- The link between roll joint and wrist of a welding robot. Datum: the roll output's face, on its axis.
- Roll output: 98 mm pilot, a 6 mm dowel 43 to the near side, and twelve M6 threads evenly on an 86 circle; the two beside the dowel stay unused.
- Wrist reducer: its axis lies across, 462 forward; its seat is 86 to the near side and it faces the roll axis. Body 64, flange 84, twelve M3 on 74.
- Two 40 mm square motors lie across, 280 and 340 behind the wrist axis on a line rising 13.4°. Their plates seat 104 and 114 to the near side; bodies are 100 and 135 long. Belts run outside them.
- A torch cable leaves the root on the roll axis in a liner, 52 outside with a 66 collar, then needs free space to bow.
- The motors' four 4 mm leads come through the liner beside it, then pass a P-clip on an M5 screw and a rubber grommet in a 20 hole.
- About 350 N m of bending at the root, 98 of twist.
- IP54, spatter. 400 a year.

The cable needs the middle, so the structure goes to one side: a trough in A356 with 5 mm walls, open on the near side for belts and motors and closed by a cover. The far side stays free for the cable's bow. Only the longer motor crosses the roll axis, and a bulge that ends 34 beyond it takes that motor in above the cable.

The form is sand-cast with one core for the room and one round the root, then milled from the rear and both sides, and drilled from the front. The steps, ledges and bosses inside the room lean by 1.1°, so that it widens toward the near side: straight steps, up to 103 mm deep, would tear the core as it leaves its box. The ledges also overhang the motors' room, which no draft cures, so this core is glued up from two layers that meet at the ledges' undersides. The groove for one screw's driver, in the bulge's lower wall, is undercut too: a loose piece in the core box shapes it, and comes off the core sideways.

The root is a drum 136 across, held by M6 screws through 70 mm of metal. At 350 N m the most loaded one sees 4 × 350/(10 × 0.086) = 1.6 kN, far below a 15 kN preload. Each head needs a hardened washer 12 across: it spreads that preload to 190 MPa, where the bare head would press 340 MPa into the aluminium. Three of the screws lie behind the bulge, so its front wall has 13 mm holes for the driver, and for the cutter that faces their seats, shut by snap-in plugs. The liner's collar is let into the root's face, where the output shuts it in.

For IP54 nothing may stand open into the room. The leads' grommet has a 15 mm bore, which gapes round four 4 mm leads, so its designer is asked for one with four 3.5 mm holes on a 7 mm circle, which grip the leads; the 20 hole suits it. Until that one is fitted, the room misses IP54. The only thread through the wall is the P-clip's, and its screw fills it: an empty one would let spray in.

The part in CadQuery (millimetres):

```python
"""Forearm. x points forward along the roll axis, z up and -y to the near side; the roll output's face is at x = 283."""

import math
import cadquery as cq

FOREARM = 745  # elbow to the wrist centre
UP, NEAR, FAR, FRONT, REAR = (0, 0, 1), (0, -1, 0), (0, 1, 0), (1, 0, 0), (-1, 0, 0)
SIDE = "XZ"  # side sketches: x forward, z up, heights toward -y
DRAFT = 1.1  # degrees, on the beam's outer walls and on the steps, ledges and bosses in its room
LEAD_IN = 0.5  # chamfer on bores and spigots
PITCHES = {3: 0.5, 4: 0.7, 5: 0.8}  # ISO 261 coarse


class Holes:
    """A pattern of like holes: their mouths, the way out of the metal, and "drill", "ream" or "tap"."""

    def __init__(self, at, out, d, depth, kind="drill", through=True):
        self.at, self.out, self.d, self.depth, self.kind, self.through = at, out, d, depth, kind, through


def tapped(at, out, size, depth, through=False):
    return Holes(at, out, size, depth, "tap", through)


def point(place, x, y, z=0):
    """Where a point of place lies in the part's frame."""
    return (place * cq.Location(cq.Vector(x, y, z))).toTuple()[0]


def polar(radius, angle):
    return radius * math.cos(math.radians(angle)), radius * math.sin(math.radians(angle))


def ring(place, pcd, count, start=0):
    """Points on a bolt circle about the z axis of place."""
    return [point(place, *polar(pcd / 2, start + 360 * k / count)) for k in range(count)]


def on_side(x, y, z, turn=0):
    """A place whose z axis points to -y."""
    return cq.Location((x, y, z), (1, 0, 0), 90) * cq.Location((0, 0, 0), (0, 0, 1), turn)


def on_axis(x, y, z, turn=0):
    """A place whose z axis points forward, and its x axis to -y."""
    return cq.Location(cq.Plane((x, y, z), NEAR, FRONT)) * cq.Location((0, 0, 0), (0, 0, 1), turn)


FACE_DOWN = cq.Location((0, 0, 0), (1, 0, 0), 180)
NOTCH_W, NOTCH_DEPTH = 8, 2

WAVE_J4_OUTPUT = 98  # strain wave, large-bore size 32
WAVE_J5_FLANGE, WAVE_J5_BODY, WAVE_J5_PCD = 84, 64, 74  # strain wave, hollow size 17
BELT_PITCH = 5


def belt_centres(driven, driver, teeth):
    """Centre distance of two pulleys under a belt."""
    r1, r2 = (n * BELT_PITCH / math.tau for n in (driven, driver))
    c = teeth * BELT_PITCH / 2
    for _ in range(20):
        a = math.asin((r1 - r2) / c)
        c = (teeth * BELT_PITCH - r1 * (math.pi + 2 * a) - r2 * (math.pi - 2 * a)) / (2 * math.cos(a))
    return c


J4_OUT = 283
LINER_D = 52
LINER_BORE = 49
LINER_SEAT = 22
LINER_COLLAR = (66, 2)
BEAM_SLOPE, BEAM_HALF = 13.4, 49
BEAM = on_side(FOREARM, 0, 0, 180 - BEAM_SLOPE)  # x runs from the wrist back along the beam, y to its underside


def on_beam(back, below):
    x, _, z = point(BEAM, back, below)
    return x, z


FORE_RIM = [
    (317, -27, 10),
    (367, -38, 40),
    (410, -31, 22),
    (*on_beam(324, BEAM_HALF), 26),
    (*on_beam(-BEAM_HALF, BEAM_HALF), 48),
    (*on_beam(-BEAM_HALF, -BEAM_HALF), 48),
    (*on_beam(290, -BEAM_HALF), 80),
    (334, 123, 10),
]
FORE_SEAM, FORE_INNER, BLOCK_INNER, BULGE_END, FORE_WALL = 123, 69, 24, -34, 5
BLOCK = [(280, -70), (430, -70), (430, 140), (280, 140)]
BULGE_FRONT = 508
BULGE = [(280, 22), (BULGE_FRONT, 22, 12), (BULGE_FRONT, 150), (280, 150)]
ROOT_R, ROOT_FRONT, ROOT_FRONT_R = 68, 353, 60
ROOT_CHAMBER = (311, 345, 30)  # from, to and radius
ROOT_RELIEFS = [[(23.5, 0), (60, 0), (60, 38.2), (23.5, 37.5, 6.5)], [(-37.5, -60), (0, -60), (0, -22.8), (-37.5, -23.5, 6.5)]]  # y, z: for a screw under the bulge and one under the block
BULGE_STEP, BULGE_STEP_END = (420, 18, BULGE_FRONT, 46, 4), 15  # under the way for a driver
WAVE_PILOT = 2
J5_SEAT = cq.Location((FOREARM, -86, 0), (1, 0, 0), -90)
J5_BOSS = 108
J5_MOTOR = BEAM * cq.Location(cq.Vector(belt_centres(26, 16, 133), 0, 104))
J6_MOTOR = BEAM * cq.Location(cq.Vector(belt_centres(32, 16, 160), 0, 114))
WRIST_PLATE_SLOTS = [(-13, -26.5), (-13, 31), (13, 31)]
J5_CASE_THREADS = tapped(ring(J5_SEAT, WAVE_J5_PCD, 12), FAR, 3, 10)
WRIST_PLATE_THREADS = tapped([point(m, x, y) for m in (J5_MOTOR, J6_MOTOR) for x, y in WRIST_PLATE_SLOTS], NEAR, 4, 9.5)
COVER_SCREWS = [(342, 114), on_beam(236, -41), on_beam(32, -41), on_beam(44, 41), on_beam(252, 41), (326, -20)]  # x, z
COVER_THREADS = tapped([(x, -FORE_SEAM, z) for x, z in COVER_SCREWS], NEAR, 4, 9)
WRIST_LEAD_HOLE = Holes([(393, -BLOCK_INNER, 1)], FAR, 20, FORE_WALL + 1)  # for a grommet with four 3.5 holes, which grip the leads
FORE_CLIP_THREAD = tapped([(369, -BLOCK_INNER, -3)], FAR, 5, FORE_WALL + 1, True)  # the clip hangs below it, out of the torch cable's way
J5_ZERO = 60  # degrees
FORE_NOTCHES = [(on_axis(J4_OUT - WAVE_PILOT, 0, 0, 180) * FACE_DOWN, 60, 74), (on_side(FOREARM, -FORE_INNER, 0, J5_ZERO) * FACE_DOWN, 38, 58)]  # place, and the two radii between which the notch runs along x
ACCESS_D = 13  # driver holes for the three root screws in the bulge


def box_corners(x0, y0, x1, y1, radius=0):
    return [(x0, y0, radius), (x1, y0, radius), (x1, y1, radius), (x0, y1, radius)]


def anticlockwise(corners):
    area = sum(a[0] * b[1] - b[0] * a[1] for a, b in zip(corners, corners[1:] + corners[:1]))
    return corners if area > 0 else corners[::-1]


def outline(corners, plane, height=0.0, inset=0.0):
    """A closed wire through corners (x, y, radius), moved inward by inset."""
    corners = anticlockwise(corners)
    points = [cq.Vector(c[0], c[1], 0) for c in corners]
    wire = cq.Workplane(plane).workplane(offset=height)
    for k, corner in enumerate(corners):
        a = (points[k] - points[k - 1]).normalized()
        b = (points[(k + 1) % len(points)] - points[k]).normalized()
        turn = math.atan2(a.cross(b).z, a.dot(b))
        inward = cq.Vector(-a.y - b.y, a.x + b.x, 0).normalized()
        p = points[k] + inward * (inset / math.cos(turn / 2))
        radius = max(corner[2] - math.copysign(1, turn) * inset, 1) if len(corner) > 2 and corner[2] else 0
        run, sag = radius * math.tan(abs(turn) / 2), radius / math.cos(turn / 2) - radius
        start = p - a * run
        wire = wire.lineTo(start.x, start.y) if k else wire.moveTo(start.x, start.y)
        if radius:
            middle, end = p + inward * math.copysign(sag, turn), p + b * run
            wire = wire.threePointArc((middle.x, middle.y), (end.x, end.y))
    return wire.close()


def prism(corners, plane, z0, z1, inset=0.0):
    return outline(corners, plane, z0, inset).extrude(z1 - z0)


def slope(run):
    return abs(run) * math.tan(math.radians(DRAFT))


def stacked(levels, plane):
    """A solid through levels (corners, height, inset)."""
    return cq.Workplane(obj=cq.Solid.makeLoft([outline(c, plane, z, inset).val() for c, z, inset in levels], True))


def drafted(corners, plane, z0, z1, inset=0.0):
    """A cast block that narrows from z0 to z1."""
    return stacked([(corners, z0, inset), (corners, z1, inset + slope(z1 - z0))], plane)


def turned(profile, place=cq.Location()):
    """A solid of revolution from a profile of (radius, height, corner radius) about the z axis of place."""
    return cq.Workplane(obj=outline(profile, "XZ").revolve(360, (0, 0), (0, 1)).val().moved(place))


def rod(d, z0, z1, place, end=None):
    return turned([(0, z0), (d / 2, z0), ((end or d) / 2, z1), (0, z1)], place)


def bored(d, depth, place, lead=LEAD_IN):
    """A machined seat that goes depth into the face at place, with its lead-in."""
    return turned([(0, -depth), (d / 2, -depth), (d / 2, -lead), (d / 2 + lead, 0), (0, 0)], place)


def drilled(*patterns):
    """The metal that patterns of holes take away; threads stand at their major diameter."""
    cutters = cq.Workplane()
    for h in patterns:
        r, pitch = h.d / 2, PITCHES.get(h.d, 0)
        if h.through:
            floor = [(r, -h.depth - 0.01), (0, -h.depth - 0.01)]
        else:
            core = r - (pitch / 2 if h.kind == "tap" else 0.1)
            deep = h.depth + (2.5 * pitch if h.kind == "tap" else 1)
            floor = [(r, -h.depth), (core, -h.depth), (core, -deep), (0, -deep - core * math.tan(math.radians(20)))]
        cutter = turned([(0, 0), (r, 0), *floor]).val()
        for p in h.at:
            cutters.add(cutter.moved(cq.Location(cq.Plane(p, UP, h.out))))
    return cutters


def slot(x0, x1, width):
    return box_corners(x0 - width / 2, -width / 2, x1 + width / 2, width / 2, width / 2 - 0.02)


ROOT_HOLES = Holes([p for p in ring(on_axis(ROOT_FRONT, 0, 0, 180), 86, 12, 15) if p[1] > -40], FRONT, 6.6, ROOT_FRONT - J4_OUT)  # ten, alike above and below; a dowel stands between the two that lie behind the block
ACCESS_HOLES = Holes([(BULGE_FRONT - slope(FORE_INNER + y - ACCESS_D / 2), y, z) for _, y, z in ROOT_HOLES.at if z > 30 and y < 20], FRONT, ACCESS_D, 12)
FORE_DOWEL = Holes([(J4_OUT, -43, 0)], REAR, 6, 7.5, "ream", False)  # 6 H7

# Beam, root block and motor bulge as one body, with a fillet in every hollow corner between them
hollows = cq.selectors.BoxSelector((270, -FORE_INNER - 0.1, -80), (520, -FORE_INNER + 0.1, 160)) + cq.selectors.BoxSelector((300, -65, 20), (440, -20, 25))
steps = (
    prism(box_corners(250, -100, 850, 200), SIDE, FORE_INNER, FORE_SEAM + 10)
    .union(drafted(BLOCK, SIDE, FORE_INNER, BLOCK_INNER))
    .union(drafted(BULGE, SIDE, FORE_INNER, BULGE_END).edges(">Y").fillet(8))
    .edges(hollows)
    .fillet(10)
)
hull = stacked([(FORE_RIM, FORE_SEAM, 0), (FORE_RIM, BULGE_END - 5, slope(FORE_SEAM - BULGE_END + 5))], SIDE)
beam = hull.intersect(steps).union(drafted(box_corners(*BULGE_STEP), SIDE, FORE_INNER, BULGE_STEP_END).edges(">Y").fillet(3))
for corners in ROOT_RELIEFS:
    beam = beam.cut(prism(corners, "YZ", ROOT_FRONT, BULGE_FRONT + 1))

# The root drum
rear = J4_OUT - WAVE_PILOT
drum = turned([(0, rear), (ROOT_R, rear), (ROOT_R, rear + 8, 20), (ROOT_FRONT_R, ROOT_FRONT, 3), (0, ROOT_FRONT)], on_axis(0, 0, 0))


def behind(near):
    """The root, with a leaning front."""
    return drafted(box_corners(280, -ROOT_FRONT_R, ROOT_FRONT, ROOT_FRONT_R), SIDE, BULGE_END, near, inset=-slope(ROOT_FRONT_R - BULGE_END))


# The belt and motor room under the side cover
room_steps = (
    prism(box_corners(250, -100, 850, 200), SIDE, FORE_INNER + FORE_WALL, FORE_SEAM + 40)
    .union(drafted(BLOCK, SIDE, FORE_INNER + FORE_WALL, BLOCK_INNER + FORE_WALL, inset=FORE_WALL))
    .union(drafted(BULGE, SIDE, FORE_INNER + FORE_WALL, BULGE_END + FORE_WALL, inset=FORE_WALL + 1))  # the hole plugs grip 6 of wall
)
room = (
    stacked([(FORE_RIM, FORE_SEAM + 25, FORE_WALL + 0.5), (FORE_RIM, BULGE_END, FORE_WALL + slope(FORE_SEAM - BULGE_END))], SIDE)
    .intersect(room_steps)
    .cut(rod(2 * ROOT_FRONT_R - 6, 280, ROOT_FRONT + 5, on_axis(0, 0, 0)).intersect(behind(ROOT_FRONT_R)))
    .cut(behind(0))  # the drum's far half would hold the core back
)
for corners in ROOT_RELIEFS:
    room = room.cut(prism(corners, "YZ", ROOT_FRONT - FORE_WALL, BULGE_FRONT, -FORE_WALL))
reach = BULGE_FRONT - ROOT_FRONT - FORE_WALL - 2
for p in ROOT_HOLES.at:
    if p[2] > 0 and p[1] < -BLOCK_INNER:  # way for a screw and its driver, and room for the plug's barb
        room = room.union(rod(ACCESS_D, 0, reach, on_axis(*p))).union(rod(ACCESS_D + 2, reach - 5, reach, on_axis(*p)))
    if p[2] > 40:  # the other two seats in the bulge are faced too
        room = room.union(rod(ACCESS_D, 0, 3, on_axis(*p)))
room = room.cut(rod(2 * BEAM_HALF + 2, FORE_INNER, J5_BOSS, on_side(FOREARM, 0, 0), 2 * (BEAM_HALF + 1 - slope(J5_BOSS - FORE_INNER))))  # seat of the J5 reducer
for x, z in COVER_SCREWS:  # bosses for the cover, down to the floor
    room = room.cut(rod(12 + 2 * slope(FORE_SEAM - BULGE_END), BULGE_END, FORE_SEAM, on_side(x, 0, z), 12))
for motor in (J5_MOTOR, J6_MOTOR):  # ledges for the motor plates; the core's two layers meet under them
    for corners in (box_corners(-21, -53, -4, -22, 3), box_corners(-34, 25, 29, 53, 3)):
        room = room.cut(drafted(corners, cq.Plane(motor), -17, 0, inset=-slope(17)))
room = room.union(rod(WAVE_J5_BODY, 45, J5_BOSS + 5, on_side(FOREARM, 0, 0)))
way, (start, end, wide) = LINER_BORE / 2, ROOT_CHAMBER
room = room.union(
    turned([(0, 270), (way, 270), (way, start), (wide, start, 5), (wide, end, 5), (way, end), (way, ROOT_FRONT + 1), (0, ROOT_FRONT + 1)], on_axis(0, 0, 0))
)  # the torch cable's way through the root

forearm = (
    beam.union(drum)
    .cut(room)
    .cut(bored(WAVE_J4_OUTPUT, WAVE_PILOT, on_axis(rear, 0, 0) * FACE_DOWN))
    .cut(rod(LINER_COLLAR[0] + 0.4, 0, LINER_COLLAR[1], on_axis(J4_OUT, 0, 0)))  # the liner's collar is shut in here
    .cut(bored(LINER_D, LINER_SEAT - LINER_COLLAR[1], on_axis(J4_OUT + LINER_COLLAR[1], 0, 0) * FACE_DOWN))
    .cut(rod(WAVE_J5_FLANGE + 1, 0, 25, J5_SEAT))
    .cut(bored(WAVE_J5_BODY, 2, J5_SEAT))
    .cut(drilled(ROOT_HOLES, ACCESS_HOLES, J5_CASE_THREADS, WRIST_PLATE_THREADS, COVER_THREADS, WRIST_LEAD_HOLE, FORE_DOWEL, FORE_CLIP_THREAD))
)
for place, start, end in FORE_NOTCHES:
    forearm = forearm.cut(prism(slot(start, end, NOTCH_W), cq.Plane(place), -NOTCH_DEPTH, 1))

result = forearm
```
